This is the housing of a small hand valve for acids and pure water. It joins two 6.35 mm tubes in line and carries a turning plug across them. Positions are from the point where the two axes cross.

- Plug: shank 10.2 mm across from −5.5 to +5.5 mm, to be held 0.2 mm tight; 4 mm flow hole at 0. Its 14 mm shoulder rests at +9.5 mm.
- Retainer, turning with the plug: 14 mm ring with its face at −9.65 mm, and an 11.5 mm boss reaching up to −8 mm. Neither may rub.
- Two nuts, M16 × 1, mouths 18.5 mm out at first touch. Each has a ferrule with a 20° nose, its tip 7.45 mm across and 23.7 mm out. Flat floor 30.5 mm out, from 11.3 to 13.6 mm across. Stop each nut after 2 mm more.
- 3.45 bar at 65 °C; strong acids; no metal.
- 10,000 a year.

Strong acids and 10,000 a year point to injection-moulded PFA. The mould opens along the barrel, with a slide in each port, so barrel and cores have 0.5° of draft.

A moulded bore is not round enough to seal, so it is reamed to 10 mm H7, which gives the 0.2 mm squeeze. The barrel is 16 mm across, a 3 mm wall. Its ends are faced to 19 mm, so the shoulder sits at +9.5 mm and the ring stays 0.15 mm clear. A 12 mm recess, 1.8 mm deep, clears the boss by 0.3 mm above.

Each arm ends 28.5 mm out, exactly 2 mm short of the nut's floor, in a flat ring from 11.5 to 13.5 mm across. The seat inside is a 23° cone, steeper than the 20° nose, so the ferrule's tip touches first and closes on the tube. The tube socket is 6.55 mm across, 0.2 mm over the tube, and ends at a shoulder 14 mm deep. The passage behind it is 4.9 mm across at the bore, wider than the plug's 4 mm hole.

The model, in build123d:

```python
"""Body."""

from math import radians, tan
from build123d import *

DRAFT = tan(radians(0.5))  # cores and barrel
GRIP_DRAFT = tan(radians(1))  # short wall of the recess
BARREL_D, BARREL_H = 16, 19  # faced to height within 0.05, which keeps the plug's end play
BORE_D, BORE_CHAMFER = 10, 0.6  # reamed H7
RECESS_D, RECESS_H, RECESS_R = 12, 1.8, 0.4  # under the bore, clear of the retainer's boss
ARM_D, ARM_BLEND = 13, 1
THREAD_D = 16
THREAD_FROM = 15
THREAD_CHAMFER = 0.7
ARM_END, END_D, END_CONE = 28.5, 13.5, 2.5  # the end face stops the nut before it crushes the tube
TUBE_D = 6.35  # 1/4 inch PFA tube
SOCKET_D, SOCKET_DEPTH = TUBE_D + 0.2, 14
PASSAGE_D = 4.8
SEAT_D, SEAT_ANGLE = 11.5, 23  # cone that closes the ferrule
SHOULDER_Z = BARREL_H / 2
SOCKET_X = ARM_END - SOCKET_DEPTH
ON_BASE = (Align.CENTER, Align.CENTER, Align.MIN)


def seat_x(d):
    """Where the arm's cone seat has this diameter."""
    return ARM_END - (SEAT_D - d) / 2 / tan(radians(SEAT_ANGLE))


def make_port():
    """The hollow of one arm: passage, tube socket and cone seat."""
    mouth_d = SOCKET_D + 2 * DRAFT * (seat_x(SOCKET_D) - SOCKET_X)
    with BuildPart() as port:
        with BuildSketch():
            Polygon((0, 0), (ARM_END, 0), (ARM_END, SEAT_D / 2), (seat_x(mouth_d), mouth_d / 2),
                    (SOCKET_X, SOCKET_D / 2), (SOCKET_X, PASSAGE_D / 2 + DRAFT * SOCKET_X),
                    (0, PASSAGE_D / 2), align=None)
        revolve(axis=Axis.X)
    return port.part


def make_cross():
    """The body's outside: barrel and two threaded arms."""
    with BuildPart() as cross:
        with BuildSketch(Plane.XZ):
            Polygon((0, 0), (ARM_END, 0), (ARM_END, END_D / 2),
                    (ARM_END - END_CONE, THREAD_D / 2), (THREAD_FROM, THREAD_D / 2),
                    (THREAD_FROM - THREAD_CHAMFER, ARM_D / 2), (0, ARM_D / 2), align=None)
            mirror(about=Plane.YZ)
        revolve(axis=Axis.X)
        Cone(BARREL_D / 2 + DRAFT * SHOULDER_Z, BARREL_D / 2 - DRAFT * SHOULDER_Z, BARREL_H, rotation=(0, 0, 90))
        fillet(cross.edges().filter_by(GeomType.BSPLINE), ARM_BLEND)
        split(bisect_by=Plane.XY)
        mirror(about=Plane.XY)  # the barrel is drafted both ways from the parting plane
    return cross.part


def make_recess():
    """The hollow under the bore."""
    with BuildPart() as recess:
        with Locations((0, 0, -SHOULDER_Z)):
            Cone(RECESS_D / 2, RECESS_D / 2 - GRIP_DRAFT * RECESS_H, RECESS_H, align=ON_BASE)
        fillet(recess.edges().sort_by(Axis.Z)[-1], RECESS_R)
    return recess.part


cross, port, recess = make_cross(), make_port(), make_recess()
with BuildPart() as body:
    add(cross)
    Hole(BORE_D / 2)
    chamfer(body.edges(Select.LAST).filter_by(GeomType.CIRCLE).group_by(Axis.Z)[-1], BORE_CHAMFER)
    add(recess, mode=Mode.SUBTRACT)
    with PolarLocations(0, 2):
        add(port, mode=Mode.SUBTRACT)

result = body.part
```
